This conductor joins four wires in a terminal block: 32 A, 480 A for 1 s, nowhere under 4 mm². Datum: middle of its top face, x lengthwise, z up; mm.

- Polyamide slot, entered sideways towards +y: 69.4 long, 5.6 deep, z −1.05 to 0.3. Ribs 0.8 apart grip at x ±34, ±22.2, −1.3. Recesses reach z 1.1 at x −5.9 to −2.3 and 7.9 to 11.8.
- Spring loops: x ±12.2, ±25.4. Outboard of each, a heel (neck 2.4 wide, head 3.5 wide below z −3.05) bears inboard at 0.15. A 3.5 wide leg presses the wire outboard, 14° off upright, at z −1.9 to −3.3; shut, it rests at 6.4. Gauge 3.6 x 3.1 passes between.
- Pockets below: 0.8 inboard to 8.1 outboard, 6.9 at z −3.1.
- At x 3.6, a U spring's 3 wide legs rest 2.2 each side. Blades 2.5 x 0.8 reach 2.65. A post stands between, below z −1.15, in a pocket that reaches 3.7 each side.

Cabinet air. 2,000,000 yearly.

The wire needs a contact wall and the spring needs something to react on, so both come from one piece of copper. I use 1 mm copper ETP strip, drawn and pierced while it is wider, then blanked to 69 x 5.5 mm and tinned against tarnish.

Four drawn collars have windows 3.7 mm wide for the gauge. Their cheeks are 0.8 to 0.9 mm thick and 2.8 mm deep, which gives about 4.6 mm² together. The outboard wall leans 14° with the wire after a 31° lead-in. It runs on as a tongue to 4.4 mm below the top, behind the lowest position of the spring's edge. The inboard wall has a 2.6 mm notch for the heel's neck, and the wider head hooks below it.

Two sockets at x 3.6 have lands 2.2 mm out and a 2.6 mm wide groove 2.65 mm out. The legs rest on the lands and the blades slide in the groove. Their cheeks keep about 4.5 mm². The sockets open into each other, so that both cheeks run through at their full 2.1 mm depth. A web between the sockets would use up the metal that is drawn down into the cheeks there, and only the 1 mm plate would join them to it, through about 2.15 mm² in all against the 4 mm² needed. The cheeks pass over the housing's post, which at z −1.15 would stop the bar on its way into the slot. I ask the housing's designer to lower it to z −2.3, which is 0.2 mm below the cheeks.

Small teeth coined in the top face at the ribs resist withdrawal. Two half-sheared lugs stand in the recesses.

The part in FreeCAD (millimetres):

```python
"""Current bar."""

import math
import FreeCAD as App
import Part
from FreeCAD import Vector

CORNER = 0.15
CLAMPS = [(side, x) for side in (1, -1) for x in (25.4, 12.2)]  # hand, and the loop's distance from the middle
JUMPER_X = 3.6
BAR_L = 69
BAR_T = 1
BAR_W = 5.5
DIE_R, MOUTH_R, THROUGH = 0.4, 0.6, -6  # radii under and over a collar, and the depth to which its tools run
LEAN, CONTACT, LEAD_IN = 14, -6.9, -7.25
WINDOW_END, WINDOW_W, WINDOW_R = -0.55, 3.7, 0.2  # passes gauge A4 of IEC 60947-1, 3.6 x 3.1
WINDOW = [(0, LEAD_IN), *[(z, CONTACT - z * math.tan(math.radians(LEAN))) for z in (-BAR_T, THROUGH)]]  # (z, x) of the contact wall's inside
COLLAR, COLLAR_END, COLLAR_W, COLLAR_R = [(-BAR_T, -7.75), (-3.2, -6.7), (THROUGH, -6)], 0.5, 5.3, 0.8  # and of its outside
CHEEK_H, HEEL_H = 2.8, 2.95  # a window's two cheeks have 4.6 mm2
TONGUE_H = 4.4  # the contact wall runs on behind the cheeks and backs the wire opposite the spring's edge
TONGUE = [(BAR_W / 2, -3), (1.7, -3.4), (1, -TONGUE_H)]  # (y, z) of its flank
HEEL, HEEL_W = -0.15, 2.6  # the notch in which the spring's neck seats
SOCKET_TO, SOCKET_H = 3.4, 2.1  # its two cheeks have 4.5 mm2 and run through; a web between the sockets would be joined by only 2.15
LAND, LAND_W, GROOVE, GROOVE_W = 2.2, 3.2, 2.65, 2.6  # two lands seat the spring; the groove takes a 2.5 x 0.8 jumper blade
FLARE, FLARE_H = 0.3, 0.5  # lead-in of lands and groove
LUGS, LUG_L, LUG_H = (-4, 9.3), 2.2, 0.5  # half-sheared
LUG_Y, LUG_W = -1.25, 1.5


def mirrored(points):
    return [(-p[0], *p[1:]) for p in reversed(points)]


def at_clamps(points):
    return [[(side * (p[0] - x), *p[1:]) for p in points] for side, x in CLAMPS]


def at_jumper(half):
    return [(JUMPER_X + p[0], *p[1:]) for p in half + mirrored(half)]


def oblong(x0, z0, x1, z1, r=CORNER):
    return [(x0, z0, r), (x1, z0, r), (x1, z1, r), (x0, z1, r)]


GRIPS = (-34, -22.2, -1.3, 22.2, 34)
GRIP_L = 0.6
BARBS, BARB_L, BARB_H = (0.8, 1.8), 0.6, 0.15  # saw teeth coined into the bar, in which the upper ribs set


def rounded(points, z=0):
    """The wire of an outline at height z, with its corners rounded."""
    corners, arcs, ends = [Vector(p[0], p[1], z) for p in points], [], []
    for k, (corner, point) in enumerate(zip(corners, points)):
        back, on = ((corners[(k + step) % len(points)] - corner).normalize() for step in (-1, 1))
        r = (*point, CORNER)[2]
        half = back.getAngle(on) / 2
        reach = r / math.tan(half)
        start, end = corner + back * reach, corner + on * reach
        ends.append((start, end))
        if reach > 1e-3:
            middle = corner + (back + on).normalize() * (r / math.sin(half) - r)
            arcs.append([Part.Arc(start, middle, end).toShape()])
        else:
            arcs.append([])
    edges = []
    for arc, a, b in zip(arcs, ends, ends[1:] + ends[:1]):
        edges += arc + [Part.LineSegment(a[1], b[0]).toShape()]
    return Part.Wire(edges)


def block(points, z, height):
    """An outline with rounded corners, extruded from z."""
    return Part.Face(rounded(points, z)).extrude(Vector(0, 0, height))


def channel(levels, side, x):
    """A channel through its levels, turned to that hand and moved to x."""
    sections = []
    for z, x0, x1, y0, y1, r0, r1 in levels:
        outline = [(x + side * u, y, r) for u, y, r in ((x0, y0, r0), (x1, y0, r1), (x1, y1, r1), (x0, y1, r0))]
        sections.append(rounded(outline, z))
    return Part.makeLoft(sections, True, True)


def at_collars(wall, end, width, r):
    """The inside or outside of the four collars, from the levels of the contact wall."""
    return [channel([(z, x0, end, -width / 2, width / 2, r, r) for z, x0 in wall], side, -side * x) for side, x in CLAMPS]


def at_sockets(end, width):
    """A part of the sockets' common inside, with its lead-in."""
    levels = [(z, -end - out, end + out, -width / 2 - out, width / 2 + out, 0.1, 0.1) for z, out in ((0, FLARE), (-FLARE_H, 0), (THROUGH, 0))]
    return [channel(levels, 1, JUMPER_X)]


def rims(shape, z):
    """The edges in the plate's face at z, without those of its outline."""
    return [e for e in shape.Edges if all(abs(v.Z - z) < 1e-4 and abs(v.Y) < BAR_W / 2 for v in e.Vertexes)]


def lugs(z):
    return [block(oblong(x - LUG_L / 2, LUG_Y - LUG_W / 2, x + LUG_L / 2, LUG_Y + LUG_W / 2), z, LUG_H) for x in LUGS]


def barb(x, y):
    points = [Vector(x - GRIP_L, y + dy, z) for dy, z in ((-BARB_L, 0), (0, -BARB_H), (0, 0), (-BARB_L, 0))]
    return Part.Face(Part.makePolygon(points)).extrude(Vector(2 * GRIP_L, 0, 0))


def bar_form(length, width):
    """The room between punch and die: a plate with collars and sockets that run right through."""
    form = Part.makeBox(length, width, BAR_T, Vector(-length / 2, -width / 2, -BAR_T))
    socket = block(
        oblong(JUMPER_X - SOCKET_TO, -COLLAR_W / 2, JUMPER_X + SOCKET_TO, COLLAR_W / 2, MOUTH_R), THROUGH, -THROUGH - BAR_T)
    form = form.multiFuse(at_collars(COLLAR, COLLAR_END, COLLAR_W, COLLAR_R) + [socket]).removeSplitter()
    form = form.makeFillet(DIE_R, rims(form, -BAR_T))
    form = form.cut(at_collars(WINDOW, WINDOW_END, WINDOW_W, WINDOW_R))
    form = form.makeFillet(MOUTH_R, rims(form, 0))
    form = form.cut([block(points, 0, THROUGH) for points in at_clamps(oblong(HEEL - 1.5, -HEEL_W / 2, HEEL, HEEL_W / 2, 0.1))])
    form = form.cut(at_sockets(LAND, LAND_W))
    form = form.cut(at_sockets(GROOVE, GROOVE_W))
    form = form.multiFuse(lugs(0)).removeSplitter()
    form = form.cut(lugs(-BAR_T))
    return form.cut([barb(x, y) for x in GRIPS for y in BARBS])


UNDER_RIMS = at_clamps([(-5.7, THROUGH, 0), (-5.7, -3.2, 0), (-5.1, -CHEEK_H, 1), (-1.4, -CHEEK_H, 1), (-0.9, -HEEL_H, 0), (1, -HEEL_H, 0), (1, THROUGH, 0)]) + [
    at_jumper([(-4, -SOCKET_H, 0), (-4, THROUGH, 0)])]

flank = [(BAR_W / 2, BAR_T), *TONGUE]
section = [Vector(-BAR_L / 2, y, z) for y, z in mirrored(flank) + flank]
bar = bar_form(BAR_L + 2, BAR_W + 2)
bar = bar.common(Part.Face(Part.makePolygon(section + section[:1])).extrude(Vector(BAR_L, 0, 0)))
bar = bar.cut([block(points, -BAR_W, 2 * BAR_W).rotated(Vector(0, 0, 0), Vector(1, 0, 0), 90) for points in UNDER_RIMS])

result = bar.removeSplitter()
Part.show(result)
```
